A welding robot's turret must be caught mechanically if its control fails. This part stands on the fixed base and blocks a lug on the turret. Distances are from the turning axis, heights from the part's seat.

- Seat: milled iron, 123 to 174 mm out, 76 mm wide, with 30 mm of metal beneath.
- Lug: 18 mm wide with parallel sides, reaching 114 mm out, its underside 69 mm up. It is centred opposite the stop at zero.
- Contact must be flat, between 1 and 2° beyond ±170°.
- Keep clear of the bearing rim (116 mm radius, screw heads to 50 mm up) and the turning disc (101 mm radius, from 68 mm up). Nothing may stand higher than 90 mm.
- It bears the drive's peak of 1,300 N m without lasting bend. After a full-speed overrun it may be scrap, but the base must not be.
- 800 a year.

The lug overlaps the stop only near its tip, so the stop reaches in over the bearing rim to 105 mm from the axis. There 1,300 N m makes 12.4 kN.

It is milled from quenched and tempered C45 bar: a 24 mm foot, a post 26 mm wide and 20 mm deep, and a nose. The nose's flanks lean 8.5° each way, so the lug lands flat at about 171.5°.

Just above its root fillet the post sees 12.4 kN × 43 mm, about 240 MPa in bending. With twist from the overhanging nose this comes to some 330 MPa. Normalised C45 bar of this thickness yields from 305 MPa, so a post of that could keep a bend after the drive's peak. The bar is therefore ordered quenched and tempered, which yields from 370 MPa. That leaves only 12%, so whether the post springs back fully is still to be tested. An overrun bends the post first. Fillets of 8.5 mm ease the root.

Two M12 screws hold the foot, so a bent stop is quickly replaced. Two 10 mm pin holes, 52 mm apart, take the side load, about 9 kN a pin. A 3 mm hole on top is the axis's zero mark.

The part in CadQuery (millimetres):

```python
"""J1 stop. J1 is the turret's turning axis and lies on z; the stop stands toward +x. z counts from the floor, so the part's seat is at z = 228."""

import cadquery as cq

CLEARANCE = {3: 3.4, 4: 4.5, 5: 5.5, 6: 6.6, 8: 9, 10: 11, 12: 13.5}
STOP_SEAT, STOP_FOOT, STOP_TOP, STOP_WIDTH, STOP_FILLET = 228, 252, 311, 70, 8.5
POST_WIDTH = 26  # for C45 bar, quenched and tempered: normalised bar could keep a bend after the drive's peak
NOSE_TIP = (105, 6.4)
NOSE_ANGLE = 8.5
STOP_OUTLINE = [(124, STOP_SEAT), (172, STOP_SEAT), (172, STOP_FOOT), (144, STOP_FOOT), (144, STOP_TOP), (NOSE_TIP[0], STOP_TOP),
                (NOSE_TIP[0], 294), (124, 280)]
STOP_BOLTS, STOP_DOWELS = [(160, -24), (160, 24)], [(134, -26), (134, 26)]


def profile_edge(corner):
    """The edge across the stop at a corner of its outline."""
    return cq.selectors.NearestToPointSelector((corner[0], 0, corner[1]))


stop = (
    cq.Workplane("XZ")
    .polyline(STOP_OUTLINE)
    .close()
    .extrude(STOP_WIDTH / 2, both=True)
    .edges(profile_edge(STOP_OUTLINE[3]) + profile_edge(STOP_OUTLINE[7]))
    .fillet(STOP_FILLET)
)

# milled sides of the post
side_cut = (
    cq.Workplane("XY", origin=(103, POST_WIDTH / 2, STOP_FOOT))
    .box(50, 36, 78, centered=False)
    .edges("|X")
    .fillet(STOP_FILLET)
)
stop = stop.cut(side_cut).cut(side_cut.mirror("XZ"))

# tapered nose
nose_cut = (
    cq.Workplane("XY", origin=(*NOSE_TIP, 290))
    .transformed(rotate=(0, 0, NOSE_ANGLE))
    .center(-12, 0)
    .box(62, 18, 26, centered=False)
)
stop = stop.cut(nose_cut).cut(nose_cut.mirror("XZ"))

# bolt and dowel holes through the foot
stop = (
    stop.copyWorkplane(cq.Workplane("XY", origin=(0, 0, STOP_FOOT)))
    .pushPoints(STOP_BOLTS)
    .hole(CLEARANCE[12], STOP_FOOT - STOP_SEAT)
)
stop = (
    stop.copyWorkplane(cq.Workplane("XY", origin=(0, 0, STOP_FOOT)))
    .pushPoints(STOP_DOWELS)
    .hole(10, STOP_FOOT - STOP_SEAT)
)

# One of the two holes that stand in line when their axis is at zero.
stop = (
    stop.copyWorkplane(cq.Workplane("XY", origin=(0, 0, STOP_TOP)))
    .pushPoints([(110, 0)])
    .hole(3, 3)
)

result = stop
```
